This plate closes the front half of an escapement's body, bears on two sliding rods from above and shuts in a loose shuttle.

Datum: the deck it lies on, the mid-plane (x), and the step behind it (y 0; root radius 0.5 mm). The deck is 64.5 wide and ends at y 53.5; the top may rise 8.8. The rods, 12.45 wide, run lengthwise at x ±14.25, 0.05 below the deck. Above each goes a bonded bearing strip, 12.25 × 22.8 × 0.8 with corners of radius 2.2, centred at y 40.45. Side strips stand 6.3 to 7.1 from each rod's axis and must be kept down.

8-32 screws enter the deck at x ±27, y 6 and 47.5, and at x 0, y 40.9. Machine screws pass at x ±27: #10 at y 36.1, 1/4-20 at y 17. A keyway crosses the middle from y 7.2 to 15.15, 1.9 deep.

A rod can press up with 47 N. Damp; 1,000 a year.

The load is light, so the cover is a 6.35 mm plate milled from 6061-T6 and hardcoated. That leaves 2 mm under the sunk screw heads.

Above each rod runs a way 13.2 mm wide and 0.4 mm deep. It clears the rod, while its edges overhang the side strips by about 0.5 mm and keep them down. A closed bed 0.9 mm deep holds each upper strip with 0.1 mm of epoxy, flush with the underside. The beds are masked from the coat so that the epoxy grips bare metal.

A key 7.8 mm wide and 1.5 mm high enters the keyway with 0.15 mm of play. The screw holes have 0.33 mm, so if the rods' drag shifts the cover, the key stops it before the screws do.

The rear edge stops 0.3 mm short of the step and clears its root radius. Screw heads are sunk 4.3 mm, and the machine's screws have through holes.

CAD program (build123d, mm):

```python
"""Cover. Its underside lies at z = 0 and its mid-plane at x = 0. The step behind it stands at y = 45.1, so each y here is 45.1 more than in the brief."""

from build123d import *

MOUTH = 0.2  # countersink beyond a hole or thread
EDGE_BREAK = 0.2
SCREW_HOLE, SCREW_SINK, SINK_DEPTH = 4.5, 7.3, 4.3
ROD_PITCH = 28.5
ROD_X = ROD_PITCH / 2
SIDES = (1, -1)
BODY_L = 98.6
BODY_W = 64.5
BLOCK_L = 45.1  # the raised block that holds the cylinders
MOUNT_X, MOUNT_D = 27, 5.5  # for #10 screws, 54 apart
MOUNT_Y = BODY_L - 17.4
TAPPED_MOUNT_Y = MOUNT_Y - 19.1
COVER_SCREW_INSET, RIB_SCREW_Y = 6, 86
COVER_SCREWS = [(s * MOUNT_X, y) for s in SIDES for y in (BLOCK_L + COVER_SCREW_INSET, BODY_L - COVER_SCREW_INSET)] + [(0, RIB_SCREW_Y)]
SQUARE = 12.45
LINER_T = 0.8
GUIDE_PLAY = 0.1
BOND = 0.1  # epoxy on bare metal; it cures with cover and liners on a flat plate, and so takes up the scatter of liner and bed
BED = LINER_T + BOND
GUIDE = SQUARE + GUIDE_PLAY
LINER_PROUD = 0.4  # depth of the rods' ways: the liners stand this far out of their floor, flush with the underside
LINER_L = 26.1
LINER_Y = BODY_L - LINER_L / 2
BED_L, BED_R = 23.1, 2.2  # each flat liner lies in a closed bed
RECESS_Y = 52.3
RECESS_W = 7.95
COVER_T, COVER_GAP = 6.35, 0.3
COVER_Y = BLOCK_L + COVER_GAP
KEY_L, KEY_W, KEY_H, KEY_R, KEY_EDGE = 13, RECESS_W - 0.15, 1.5, 1.5, 0.4
TAPPED_MOUNT_HOLE = 6.6
ROD_WAY_W = 13.2  # clears the rod, and keeps the side liners down
ON_FLOOR = (Align.CENTER, Align.MIN, Align.MIN)


def turned(*points):
    """A solid of revolution about Z through (radius, z) points."""
    with BuildPart() as solid:
        with BuildSketch(Plane.XZ):
            Polygon(*points, align=None)
        revolve(axis=Axis.Z)
    return solid.part


def through(d, length, mouth=MOUTH):
    """A through hole from z = 0 downward, countersunk at both ends."""
    r = d / 2
    return turned((0, 0), (r + mouth, 0), (r, -mouth), (r, mouth - length), (r + mouth, -length), (0, -length))


with BuildPart() as cover:
    with Locations((0, COVER_Y, 0)):
        Box(BODY_W, BODY_L - COVER_Y, COVER_T, align=ON_FLOOR)
    chamfer(cover.edges().filter_by(Plane.XY), EDGE_BREAK)
    with BuildSketch(Plane.XY.shift_origin((0, RECESS_Y + RECESS_W / 2, 0))):
        RectangleRounded(KEY_L, KEY_W, KEY_R)
    extrude(amount=-KEY_H)
    chamfer(cover.edges().group_by(Axis.Z)[0], KEY_EDGE)
    # Ways of the rods, and in them the beds of the upper liners
    with Locations(*[(s * ROD_X, COVER_Y, 0) for s in SIDES]):
        Box(ROD_WAY_W, BODY_L - COVER_Y, LINER_PROUD, align=ON_FLOOR, mode=Mode.SUBTRACT)
    with BuildSketch():
        with Locations(*[(s * ROD_X, LINER_Y) for s in SIDES]):
            RectangleRounded(GUIDE, BED_L, BED_R)
    extrude(amount=BED, mode=Mode.SUBTRACT)
    with Locations(*[(x, y, COVER_T) for x, y in COVER_SCREWS]):
        CounterBoreHole(SCREW_HOLE / 2, SCREW_SINK / 2, SINK_DEPTH)
    for y, d in ((MOUNT_Y, MOUNT_D), (TAPPED_MOUNT_Y, TAPPED_MOUNT_HOLE)):
        with Locations(*[(s * MOUNT_X, y, COVER_T) for s in SIDES]):
            add(through(d, COVER_T), mode=Mode.SUBTRACT)

result = cover.part
```
